- Lets a status light shine out of a drone's tail and shuts the opening against rain and spray.
- The opening is in a flat wall, which leans inward by 1° toward the top, and is open at the top. It is 32 mm wide at the top edge, 22 mm at the bottom and 23 mm high. Datum: the middle of its top edge, on the wall's outer face.
- A lamp module of 16 x 12 mm, 6 mm deep, is bonded to the back of this piece, centred 13 mm below the datum.
- A foam seal 4.5 mm wide runs across the top edge, centred 0.9 mm inside the outer face. It needs an unbroken, level land there.
- Sunlight, pesticide mist, rinsing.
- 3,000 a year; no load but handling.

This piece has to be window, plug and part of the sealing rim at once. A plug 3 mm thick fills the tapered opening. Its top edge is level with the wall's and spans the seal's centreline, so the foam crosses it without a step.

A plug of exactly the opening's size would have no play for moulding scatter or adhesive. In this taper, a plug 0.1 mm too wide stands 0.23 mm above the rim. So its sides and bottom come in by 0.15 mm and take 1° of draft toward the back. The top takes none, which keeps the seal's land level. Adhesive fills the gap while the top is held level with the rim.

Outside, a flange 1.2 mm thick overlaps the opening by 2 mm at the bottom and about 2 mm at the sides. It sets the depth and gives the adhesive a face that rain cannot reach directly. At the top it stops level with the rim.

Five shallow flutes, 0.6 mm high, spread the lamp's light sideways. The back stays flat for bonding the lamp.

Clear polycarbonate stands knocks better than acrylic, and injection moulding forms plug, flange and flutes in one shot without slides. Plain grades yellow in sunlight, so it must be a UV-stabilised one. Solvents in some pesticides can craze it; a bonded lens has still to be tried with the sprays in use.

The part in build123d (millimetres):

```python
"""Tail lens. x runs across, y up and z out of the wall; the brief's datum is at (0, 27, 0)."""

import math
from build123d import *

DRAFT = 1
CORE_DRAFT = 0.55
BODY_TOP = 27
RIB_TIP = 1.2
LENS_TOP_W, LENS_LOW_W, LENS_LOW, LENS_PLUG, LENS_RIM = 32, 22, 4, 3, 2
LENS_PLAY = 0.15  # at the plug's sides and bottom, for moulding scatter and adhesive


def tan(degrees):
    return math.tan(math.radians(degrees))


def rectangle(x0, x1, y0, y1):
    return [(x0, y0), (x1, y0), (x1, y1), (x0, y1)]


def mirrored(half):
    """A closed outline from its +x half, listed from the bottom up."""
    return [*half, *((-x, y) for x, y in reversed(half))]


def inset(points, by):
    """An anticlockwise outline with every side moved inward."""
    moved = []
    for a, b, c in zip(points[-1:] + points[:-1], points, points[1:] + points[:1]):
        u, v = (Vector(b) - Vector(a)).normalized(), (Vector(c) - Vector(b)).normalized()
        way = (u + v) * (by / (1 + u.dot(v)))
        moved.append((b[0] - way.Y, b[1] + way.X))
    return moved


def stack(*levels, on=Plane.XY):
    """A loft of flat facets through (outline, height) levels whose sides are parallel."""
    rings = [[on.from_local_coords((x, y, z)) for x, y in points] for points, z in levels]
    sides = [(low[k - 1], low[k], high[k], high[k - 1]) for low, high in zip(rings, rings[1:]) for k in range(len(low))]
    return Solid(Shell([Face(Wire.make_polygon(corners)) for corners in (rings[0], rings[-1], *sides)]))


def drafted(points, z0, z1, draft=DRAFT, on=Plane.XY):
    """A prism that narrows from z0 toward z1."""
    return stack((points, z0), (inset(points, abs(z1 - z0) * tan(draft)), z1), on=on)


def rib(a, b, tip, root, thick=RIB_TIP, draft=CORE_DRAFT):
    """An upright rib from a to b that thickens from its tip to its root."""
    run = Vector(b) - Vector(a)
    return drafted(rectangle(0, run.length, -thick / 2, thick / 2), tip, root, -draft, Plane(Vector(a), run, (0, 0, 1)))


def lens_outline(play):
    """The opening's outline with its sides and bottom moved inward; the top stays level with the rim."""
    lean = (LENS_TOP_W - LENS_LOW_W) / 2 / (BODY_TOP - LENS_LOW)
    return inset(mirrored([(LENS_LOW_W / 2, LENS_LOW), (LENS_TOP_W / 2 + play * lean, BODY_TOP + play)]), play)


with BuildPart() as lens:
    add(stack((lens_outline(LENS_PLAY), 0), (lens_outline(LENS_PLAY + LENS_PLUG * tan(DRAFT)), -LENS_PLUG)))
    with BuildSketch() as frame:
        Polygon(*mirrored([(LENS_LOW_W / 2 + LENS_RIM, LENS_LOW - LENS_RIM), (LENS_TOP_W / 2 + LENS_RIM, BODY_TOP)]), align=None)
        fillet(frame.vertices(), 1.5)
    extrude(amount=1.2)
    add([rib((x, LENS_LOW + 3), (x, BODY_TOP - 4), 1.8, 1.2, 1.2, 40) for x in (-8, -4, 0, 4, 8)])  # flutes

result = lens.part
```
